Design the upper outer body of a dust-emptying tower for the home, from z = 186 to 352 mm; the datum is the floor on the tower's centreline, with y toward the back. Below, it meets an oval body of 303 × 177 mm, its ends rounded to a radius of 85.5 mm, with a tongue 3 mm high, set in 1.85 mm. Inside, it rests on a bag chamber's flange at z = 342.5 with screws at (±45, -77), (92, -39), (92, 47) and (-124.5, -49), and leaves free the chamber's mouth, x = -138 to 76 and y = -67 to 73, which is a half circle at its -x end and has corners of 9 mm radius at the other. A lid swings 95° on 3 mm pins at y = 83, z = 350.4, with knuckles 6 mm wide at x = ±62; it needs finger room in front, a 15 × 3 magnet at (93, -57), which draws a like one in the lid, and an opening at (97, 37) for a reed switch of 20 × 6 mm that stands 2.5 mm above the flange. A round display of 52 mm looks out in front at z = 293. Mains parts lie within the tower, and 100,000 are needed yearly.

Because the tower holds mains parts, the material is PC-ABS V0. The body is injection moulded, 3.5 mm thick, and narrows upward by 0.55° for release.

Near the top, a ledge 3 mm thick spans from the wall to the chamber's mouth. It takes the five screws down into the flange and lies hidden under the lid. The rim around it is 2.5 mm thick. Behind the hinge the rim is cut down to the ledge, to make room for the open lid.

Two knuckles stand beside each of the lid's, with 0.3 mm between them. Their 2.97 mm holes grip the 3 mm pins, so no clips are needed. The magnet goes in from below and leaves a 0.8 mm skin, which hides it. With the like skin before the lid's magnet, it keeps the two 1.6 mm apart, which costs about half their pull.

A finger notch about 50 mm wide is sunk 3 mm into the front. At the seam, a 0.4 mm shadow gap hides small mismatches with the body below. The groove for the tongue runs up to z = 189.5, which leaves 0.5 mm above the tongue. If it ended at z = 189, just where the tongue does, a shell that comes out a little tall would stand on the tongue and not on the flange. So the shell may come out up to 0.4 mm too tall, at which the shadow gap closes. Slides form the display's hole, the notch and the hinge holes. Those for the hinge holes also form the undersides of the knuckles, which stand out up to 2.2 mm behind the wall.

CAD program (FreeCAD, mm):

```python
"""Upper shell. The origin lies on the floor, 151 mm in front of the tower's centreline."""

import math
import FreeCAD as App
import Part
from FreeCAD import Vector

DRAFT = 0.6  # degrees, where no other draft is given
WALL = 2.5
CLEAR = 3.2
BOND = 0.08  # play of a bonded seat
PRESS, MOST_PRESS = 0.01, 0.08  # interference of pins and shafts in mouldings: as a share, and at most
TOWER_Y, TOWER_A, TOWER_B, TOWER_END_R = 151, 151.5, 88.5, 85.5  # the oval at the seam: centre, half width, half depth, end radius
TOWER_DRAFT, SHELL = 0.55, 3.5  # the shells narrow to 300 x 174 at foot and top
SEAM_Z = 186
TOP_Z = 352
DISPLAY_Z, DISPLAY_R, NOTCH_X, NOTCH_Z = 293, 26, 25, 344
LEDGE_Z = 345.5
HINGE_Y = 234
HINGE_Z = 350.4
HINGE_X = 62
CHAMBER_Y = 154
CHAMBER_R = 70
CHAMBER_X = (-68, 76)
CHAMBER_TOP = 342.5


def tight(d):
    """The bore in a moulding that grips this size."""
    return d - min(PRESS * d, MOST_PRESS)


LEDGE_SCREWS = [(-45, 74), (45, 74), (92, 112), (92, 198), (-124.5, 102)]
LID_SWITCH_AT, CATCH_AT, CATCH, CATCH_SKIN = (97, 188), (93, 94), (15, 3), 0.8  # the catch: its place, its two magnets, the plastic before each


def arc(a, b, c):
    return Part.Arc(a, b, c).toShape()


def line(a, b):
    return Part.LineSegment(a, b).toShape()


def rounded(centres, r, z):
    """A convex outline at height z, with corners of radius r about these centres, given counterclockwise."""
    points = [Vector(x, y, z) for x, y in centres]
    count = len(points)
    normals = []
    for i in range(count):
        d = points[(i + 1) % count] - points[i]
        normals.append(Vector(d.y, -d.x, 0).normalize())
    edges = []
    for i in range(count):
        p, before, after = points[i], normals[i - 1], normals[i]
        middle = (before + after).normalize()
        edges.append(arc(p + before * r, p + middle * r, p + after * r))
        edges.append(line(p + after * r, points[(i + 1) % count] + after * r))
    return Part.Wire(edges)


def oval(z, inset=0.0):
    """The tower's outline at its seam, drawn at height z: two round ends joined by a slightly bowed front and back."""
    end, bow = TOWER_A - TOWER_END_R, TOWER_B - TOWER_END_R
    flat = (end ** 2 + bow ** 2) / (2 * bow)
    r, angle = TOWER_END_R - inset, math.atan2(end, flat - bow)
    x, y = end + r * math.sin(angle), r * math.cos(angle)
    edges = []
    for way in (1, -1):
        edges.append(arc(Vector(way * x, TOWER_Y - way * y, z), Vector(way * (TOWER_A - inset), TOWER_Y, z), Vector(way * x, TOWER_Y + way * y, z)))
        edges.append(arc(Vector(way * x, TOWER_Y + way * y, z), Vector(0, TOWER_Y + way * (TOWER_B - inset), z), Vector(-way * x, TOWER_Y + way * y, z)))
    return Part.Wire(edges)


def taper(z):
    """How far the shells have narrowed at this height."""
    return abs(z - SEAM_Z) * math.tan(math.radians(TOWER_DRAFT))


def loft(start, end):
    return Part.makeLoft([start, end], True, True)


def prism(outline, way):
    return Part.Face(outline).extrude(way)


def chamber_outline(z):
    (x0, x1), r, corner = CHAMBER_X, CHAMBER_R, 9
    y0, y1 = CHAMBER_Y - r, CHAMBER_Y + r
    k = corner * (1 - math.sqrt(0.5))
    return Part.Wire([
        arc(Vector(x0, y1, z), Vector(x0 - r, CHAMBER_Y, z), Vector(x0, y0, z)),
        line(Vector(x0, y0, z), Vector(x1 - corner, y0, z)),
        arc(Vector(x1 - corner, y0, z), Vector(x1 - k, y0 + k, z), Vector(x1, y0 + corner, z)),
        line(Vector(x1, y0 + corner, z), Vector(x1, y1 - corner, z)),
        arc(Vector(x1, y1 - corner, z), Vector(x1 - k, y1 - k, z), Vector(x1 - corner, y1, z)),
        line(Vector(x1 - corner, y1, z), Vector(x0, y1, z)),
    ])


def upper_room():
    return loft(oval(SEAM_Z, SHELL), oval(CHAMBER_TOP, SHELL + taper(CHAMBER_TOP)))


KNUCKLE_R, KNUCKLE_W = 3.2, 6


def knuckle(x):
    """A hinge knuckle on its foot, centred at x."""
    r, x0 = KNUCKLE_R - 0.3, x - KNUCKLE_W / 2
    left, right = Vector(x0, HINGE_Y - r, HINGE_Z), Vector(x0, HINGE_Y + r, HINGE_Z)
    foot_left, foot_right = Vector(x0, HINGE_Y - 3, LEDGE_Z), Vector(x0, HINGE_Y + 3, LEDGE_Z)
    outline = Part.Wire([
        arc(right, Vector(x0, HINGE_Y, HINGE_Z + r), left),
        line(left, foot_left),
        line(foot_left, foot_right),
        line(foot_right, right),
    ])
    return prism(outline, Vector(KNUCKLE_W, 0, 0))


front, rim = TOWER_Y - TOWER_B + taper(TOP_Z), taper(TOP_Z) + WALL

shell = loft(oval(SEAM_Z), oval(TOP_Z, taper(TOP_Z)))
shell = shell.cut(upper_room())
shell = shell.cut(prism(oval(SEAM_Z, SHELL / 2), Vector(0, 0, 3.5)))  # groove, 0.5 deeper than the tongue is high, so that the shell stands on the flange
shell = shell.cut(prism(oval(SEAM_Z - 1, -1), Vector(0, 0, 1.4)))  # the seam's shadow gap

# the lid's recess, with a thicker wall behind the finger notch
narrowing = (TOP_Z - LEDGE_Z) * math.tan(math.radians(DRAFT))
recess = loft(oval(TOP_Z, rim), oval(LEDGE_Z, rim + narrowing))
thick = [(-NOTCH_X, 3), (NOTCH_X, 3), (NOTCH_X, front + 2.2), (-NOTCH_X, front + 2.2)]
recess = recess.cut(loft(rounded(thick, 3, TOP_Z), rounded(thick, 3 + narrowing, LEDGE_Z)))
shell = shell.cut(recess)

# finger notch
notch_r = 5
slope = 7 / (TOP_Z + 10 - NOTCH_Z)
low, high = NOTCH_Z + notch_r, TOP_Z + 10 - notch_r
x_low, x_high = [NOTCH_X - 2 + (z - NOTCH_Z) * slope - notch_r * math.hypot(1, slope) for z in (low, high)]
corners = [(-x_low, low), (x_low, low), (x_high, high), (-x_high, high)]
notch = loft(rounded(corners, notch_r, -(front - 1)), rounded(corners, notch_r - 4 * math.tan(math.radians(30)), -(front + 3)))
notch.rotate(Vector(0, 0, 0), Vector(1, 0, 0), 90)
shell = shell.cut(notch)

# room for the open lid
lid_y, lid_top = HINGE_Y - 6.5, TOP_Z + 0.5
lid_room = Part.makePolygon([
    Vector(-160, lid_y, lid_top),
    Vector(-160, lid_y + (lid_top - LEDGE_Z) * math.tan(math.radians(DRAFT)), LEDGE_Z),
    Vector(-160, 260, LEDGE_Z),
    Vector(-160, 260, lid_top),
    Vector(-160, lid_y, lid_top),
])
shell = shell.cut(prism(lid_room, Vector(320, 0, 0)))

ledge = LEDGE_Z - CHAMBER_TOP
shell = shell.cut(prism(chamber_outline(CHAMBER_TOP), Vector(0, 0, ledge)))

knuckles = [knuckle(side * (HINGE_X + way * (KNUCKLE_W + 0.3))) for side in (1, -1) for way in (1, -1)]
shell = shell.multiFuse(knuckles).removeSplitter()

shell = shell.cut(Part.makeCylinder(tight(3) / 2, 200, Vector(-100, HINGE_Y, HINGE_Z), Vector(1, 0, 0)))
shell = shell.cut(Part.makeCylinder(DISPLAY_R + 0.15, 7, Vector(0, front - 3, DISPLAY_Z), Vector(0, 1, 0)))
for x, y in LEDGE_SCREWS:
    shell = shell.cut(Part.makeCylinder(CLEAR / 2, ledge, Vector(x, y, CHAMBER_TOP)))
shell = shell.cut(Part.makeCylinder(CATCH[0] / 2 + BOND, ledge - CATCH_SKIN, Vector(*CATCH_AT, CHAMBER_TOP)))
shell = shell.cut(Part.makeBox(21, 7, ledge, Vector(LID_SWITCH_AT[0] - 10.5, LID_SWITCH_AT[1] - 3.5, CHAMBER_TOP)))

result = shell.removeSplitter()
Part.show(result)
```
